Two upright plates, 170 mm apart, carry the deck of a cross-pressing slide above the machine table. The machine has two such units; this note covers one plate of each, so two a year.

Measure from the machine's centre line and the table's top. The table offers 11 mm holes for M10 at 220 and 452 mm and an 8 mm dowel at 250 mm. Screws enter from below, and a frame rail blocks access beyond 470 mm. The deck lies 315 mm up, reaches from 200 to 545 mm, and takes M8 screws at 220, 340 and 470 mm and a dowel at 250 mm. On one of the units an air switch hangs on the outer side by two M6 screws, 520 mm out, 265 and 295 mm up. On the same unit a parts bin, fixed to the table, passes under this plate: it lies from 287.5 to 402.5 mm out and is 115 mm high.

In the worst case the slide pushes its unit outward with 1,870 N, 442 mm above the table and 46 mm off the middle between the plates, toward this one.

The push lies nearer this plate, which takes 1,870 × 131 / 170 = 1,440 N of it. That tips the plate about its feet: 1,440 × 442 / 232 = 2,740 N on one M10 screw. That is modest, so 20 mm 6061 plate is enough, milled to outline and anodised.

An arch 155 mm wide and 150 mm high, from 275 to 430 mm, clears the parts bin by at least 12.5 mm and leaves two feet around the screws. The outer foot ends at 475 mm, since no screw can be reached beyond the frame rail. Above 150 mm the plate runs on to 545 mm to support the whole deck. Even if the 45 mm outer foot took this plate's 1,440 N alone, bending would be 1,440 × 150 / 6,750 = 32 MPa.

Inside corners have 12 mm radii. M10 threads are 24 mm deep below and M8 threads 22 mm above. One reamed dowel hole in each edge sets the position, and the M6 holes go right through.

CAD program (FreeCAD, mm):

```python
"""Cheek."""

import math
import FreeCAD as App
import Part
from FreeCAD import Vector

UP = Vector(0, 0, 1)
DOWN = Vector(0, 0, -1)
BACK = Vector(0, 1, 0)
PITCH = {4: 0.7, 5: 0.8, 6: 1, 8: 1.25, 10: 1.5, 12: 1.75, 16: 2}
TAP_DRILL = {4: 3.3, 5: 4.2, 6: 5, 8: 6.8, 10: 8.5, 12: 10.2, 16: 14}
DOWEL = 8
DOWEL_HOLE = 13
LEAD_IN = 0.5
PLATE = 20  # aluminium tooling plate
TABLE_Z = 550
CROSS_STAND = (200, 545)
CHEEK_H = 315
CHEEK_ARCH = (275, 430, 150)
CHEEK_FEET, CHEEK_DOWEL, CHEEK_TOP = (220, 452), 250, (220, 340, 470)
SEATING_SIDE = (520, 800)
SEATING_HOLES = (15, 45)


def drilled(shape, points, way, d, depth):
    """Holes at points on a face that looks along way."""
    return shape.cut([Part.makeCylinder(d / 2, depth, p, -way) for p in points])


def tapped(shape, points, way, d, depth):
    """Blind threads, drilled three pitches deeper."""
    shape = drilled(shape, points, way, TAP_DRILL[d], depth + math.ceil(3 * PITCH[d]))
    return drilled(shape, points, way, d, depth)


def countersunk(shape, points, way, d, mouth):
    """A 90 degree cone at the mouth of holes."""
    return shape.cut([Part.makeCone(mouth / 2, d / 2, (mouth - d) / 2, p, -way) for p in points])


def reamed(shape, points, way, d, depth):
    """H7 holes with a lead-in."""
    shape = drilled(shape, points, way, d, depth)
    return countersunk(shape, points, way, d, d + 2 * LEAD_IN)


(near, far), (a, b, high) = CROSS_STAND, CHEEK_ARCH
outline = [(near, 0), (a, 0), (a, high), (b, high), (b, 0), (b + 45, 0), (b + 45, high), (far, high), (far, CHEEK_H), (near, CHEEK_H)]
points = [Vector(x, -PLATE / 2, z) for x, z in outline]
part = Part.Face(Part.makePolygon(points + points[:1])).extrude(Vector(0, PLATE, 0))

# inner corners of the arch and the step
corners = [Vector(x, 0, high) for x in (a, b, b + 45)]
part = part.makeFillet(12, [e for e in part.Edges if any(e.CenterOfMass.distanceToPoint(c) < 0.01 for c in corners)])

part = tapped(part, [Vector(x, 0, 0) for x in CHEEK_FEET], DOWN, 10, 24)
part = tapped(part, [Vector(x, 0, CHEEK_H) for x in CHEEK_TOP], UP, 8, 22)
for z, way in ((0, DOWN), (CHEEK_H, UP)):
    part = reamed(part, [Vector(CHEEK_DOWEL, 0, z)], way, DOWEL, DOWEL_HOLE)
part = drilled(part, [Vector(SEATING_SIDE[0], PLATE / 2, SEATING_SIDE[1] - TABLE_Z + z) for z in SEATING_HOLES], BACK, 6, PLATE)

result = part.removeSplitter()
Part.show(result)
```
